Four oil tubes drop through a slot in a casting into a gear room. Close the slot around them, so that splashed gear oil stays below and dirt stays above.

The slot has round ends: 32 mm wide, with its end centres 90 mm apart. Draw the plug where it stands in the machine: the slot's middle lies at x = −680, y = −110, and its lower edge at z = 688. The tubes are 10 mm in diameter and stand at −45, −15, 15 and 45 mm along the slot from its middle, all 5 mm to one side of its centre line. The slot's walls are 24 mm high and as cast. There is no pressure, only warm mineral oil. The plug goes over the tubes before they enter the slot, and must come out again for service. We need 40 a year.

With no pressure to hold, a soft plug that grips by its own squeeze is enough, and it needs no screws. NBR stands mineral oil and takes up slight unevenness of a cast wall.

The outline follows the slot but is 0.5 mm larger all round. A thickness of 10 mm gives it enough wall contact to stay in place, and it uses less than half the slot's height. A sand-cast slot can come out 1 mm or more too wide, which takes up all of the 1 mm squeeze and leaves a plug of fixed size loose. Slots also differ from one casting to the next, so each gets its own plug: measure the slot's length and width over its lowest 10 mm, and enter them at the head of the program, which adds the 1 mm.

Enter also how far the slot's middle lies off its place, which is midway between the oil distributor's two screws and 90 mm in front of them. The tubes hang from the distributor and hold the plug, so a slot more than 0.5 mm to one side would leave a gap along one wall. The program moves the outline with the slot and keeps the holes on the tubes. The sizes entered below are those of a slot cast to size and in place, 32 mm wide and 122 mm long; its plug is 33 mm wide and 123 mm long.

The four holes are 10 mm, the size of the tubes, and are offset 5 mm like them. The thinnest rubber between a hole and the edge is 6.5 mm where the slot is cast to size and in place. The shape is the same through its whole thickness, so it is cut from flat sheet and needs no mould for 40 pieces a year.

The model, in CadQuery:

```python
"""Well bung. Shuts the gear room off from the well above it, round the four tubes.

Drawn where it stands in the machine: the slot's middle lies at x = -680, y = -110,
and the plug's underside, level with the slot's lower edge, at z = 688.
"""

import cadquery as cq

WELL_FLOOR = 706
WELL_SLOT = (122, 32)  # length and width: enter each casting's own, measured over the slot's lowest 10 mm
SLOT_SHIFT = (0, 0)  # how far the middle of that slot lies off its place, along x and y
BUNG = (688, 10)
DISTRIBUTOR, OIL_TUBES, OIL_TUBE_D, OIL_TUBE_REACH = (-680, -20, WELL_FLOOR), (-45, -15, 15, 45), 10, 95


def well_slot(grow=0):
    length, width = (size + 2 * grow for size in WELL_SLOT)
    return (
        cq.Workplane("XY", origin=(DISTRIBUTOR[0], DISTRIBUTOR[1], BUNG[0]))
        .pushPoints([(SLOT_SHIFT[0], SLOT_SHIFT[1] - OIL_TUBE_REACH + 5)])
        .slot2D(length, width)
    )


TUBE_FEET = [(u, -OIL_TUBE_REACH) for u in OIL_TUBES]

bung = well_slot(0.5).pushPoints(TUBE_FEET).circle(OIL_TUBE_D / 2).extrude(BUNG[1])

result = bung
```
